This body opens and shuts a purge branch on a high-purity gas line at up to 20.7 bar and −10 to 71 °C, with no corner closed to the purge; two coaxial 9.53 × 7.7 mm tubes butt on 14.25 mm either side of the valve's axis. Measured from the tubes' axis toward the knob, a plastic seat ring stands at 19 mm (6 mm bore, 9.5 mm across for 1.1 mm, then tapering to 8.6 mm at 2.19 mm), and a domed foil seals at 21 mm on its rim, 19.6 to 21 mm in diameter, under a 21 mm bonnet spigot held by an M24 × 1 nut reaching to 13.5 mm. The base, 10.5 mm below the tubes' axis, takes two M5 screws 25.4 mm apart; until they are in, one tube joint bears a careless 5 N m on the knob. We need 1,200 a year.

Gas rises through a 4.2 mm way on the axis, crosses the seat and leaves by a second way 7.4 mm to the side, outside the 10.3 mm seat boss. Each cross drilling ends inside the way it meets, so no blind end is left; hairline gaps round the seat stay closed.

The body is 316L bar: collar, ledge and thread are turned, then square, chamber and ports milled. 

The seat sits in a groove whose 0.4 mm outer wall is crimped over its taper. The post inside the ring stops 0.49 mm below the seat's top, so the foil meets plastic first.

Each port is a 2 mm stub of the tube's section in a recess, which gives the weld equal walls. There 5 N m causes 5,000 / 48.8 = 102 MPa, below annealed 316L's yield.

The M5 holes lie on the diagonal. Straight across, they would reach 15.2 mm and break out of the 28.5 mm square.

The model, in CadQuery:

```python
"""Valve body."""

import cadquery as cq

STUB_BORE = 4.6
BRANCH, BRANCH_BORE = 9.53, 7.7  # 3/8 inch tube, which bears a hand's torque on the valve
WELD_STUB = 2
BLOCK_RECESS = 15
BODY = 57
MOUNT, MOUNT_SPAN, MOUNT_DEEP = 5, 25.4, 7  # M5 holes
BLOCK, BLOCK_BAR, BLOCK_HALF = 28.5, 35, 10.5
VALVE_NECK, VALVE_NUT_Z = 22.4, 13.5
VALVE_THREAD = 24
LIP_Z = 21
PILOT, PILOT_TOP = 22.6, 22.5  # the collar that centres diaphragm and bonnet
VALVE_CHAMBER, VALVE_FLOOR_Z, VALVE_WAY, VALVE_WAY_AT = 19.6, 18.5, 4.2, 7.4
BOSS, BOSS_Z, GROOVE_Z, CRIMP_Z = 10.3, 20.7, 19, 20.1  # the seat's groove; its outer wall is crimped over the seat's cone
VALVE_IN_END, VALVE_OUT_END, WELD_BORE_DEEP = -1, 6, 3  # where the ports' drillings end
VALVE_SEAT, VALVE_SEAT_BORE, VALVE_SEAT_TOP, VALVE_SEAT_EDGE = 9.5, 6, 8.6, 0.2
STROKE, VALVE_SQUEEZE = 0.55, 0.05  # 7.6 mm2 open over the seat; the seat ends the stroke, squeezed 2%
DOME_DISC = 21
DOME = 0.6
CROWN = 60
VALVE_SEAT_Z = LIP_Z + DOME - STROKE + (VALVE_SEAT_BORE / 2 + VALVE_SEAT_EDGE) ** 2 / (2 * CROWN) + VALVE_SQUEEZE


def rod(d, z0, z1, plane="XY"):
    """A cylinder on the plane's normal, between those two offsets."""
    return cq.Workplane(plane).workplane(offset=z0).circle(d / 2).extrude(z1 - z0)


def weld_stub(body, tube, recess, plane, end):
    """Frees a stub for a tube to butt on, with its end at that radius."""
    return body.cut(rod(recess, end - WELD_STUB, BODY, plane)).union(rod(tube, end - WELD_STUB, end, plane))


crimped = True

thread = rod(VALVE_THREAD, VALVE_NUT_Z, LIP_Z).faces(">Z").edges().chamfer((VALVE_THREAD - PILOT) / 2)
body = (
    rod(BLOCK_BAR, -BLOCK_HALF, BLOCK_HALF)
    .union(rod(VALVE_NECK, BLOCK_HALF, VALVE_NUT_Z))
    .union(thread)
    .union(rod(PILOT, LIP_Z, PILOT_TOP))
    .intersect(cq.Workplane("XY").box(BLOCK, BLOCK, 2 * PILOT_TOP))
    .cut(rod(DOME_DISC + 0.1, LIP_Z, PILOT_TOP))
    .cut(rod(VALVE_CHAMBER, VALVE_FLOOR_Z, LIP_Z))
    .union(rod(VALVE_SEAT_BORE, VALVE_FLOOR_Z, BOSS_Z))
    .union(rod(BOSS, VALVE_FLOOR_Z, GROOVE_Z))
)

lean = crimped * (VALVE_SEAT - VALVE_SEAT_TOP) / 2 * (BOSS_Z - CRIMP_Z) / (VALVE_SEAT_Z - CRIMP_Z)
inner, outer = VALVE_SEAT / 2, BOSS / 2
wall = (
    cq.Workplane("XZ")
    .polyline([(inner, GROOVE_Z), (outer, GROOVE_Z), (outer, CRIMP_Z), (outer - lean, BOSS_Z), (inner - lean, BOSS_Z), (inner, CRIMP_Z)])
    .close()
    .revolve(360, (0, 0, 0), (0, 1, 0))
)
body = (
    body.union(wall)
    .cut(rod(VALVE_WAY, 0, LIP_Z))
    .cut(rod(VALVE_WAY, 0, VALVE_FLOOR_Z).translate((0, VALVE_WAY_AT, 0)))
)

for plane, inward in (("XZ", VALVE_IN_END), ("ZX", VALVE_OUT_END)):  # from the tee, to the purge port
    body = (
        weld_stub(body, BRANCH, BLOCK_RECESS, plane, BLOCK / 2)
        .cut(rod(BRANCH_BORE, BLOCK / 2 - WELD_BORE_DEEP, BLOCK, plane))
        .cut(rod(STUB_BORE, inward, BLOCK, plane))
    )

for d, deep in ((MOUNT, MOUNT_DEEP), (MOUNT - 0.8, MOUNT_DEEP + 2)):
    body = body.cut(
        cq.Workplane("XY", origin=(0, 0, -BLOCK_HALF))
        .polarArray(MOUNT_SPAN / 2, 45, 360, 2)
        .circle(d / 2)
        .extrude(deep)
    )

result = body
```
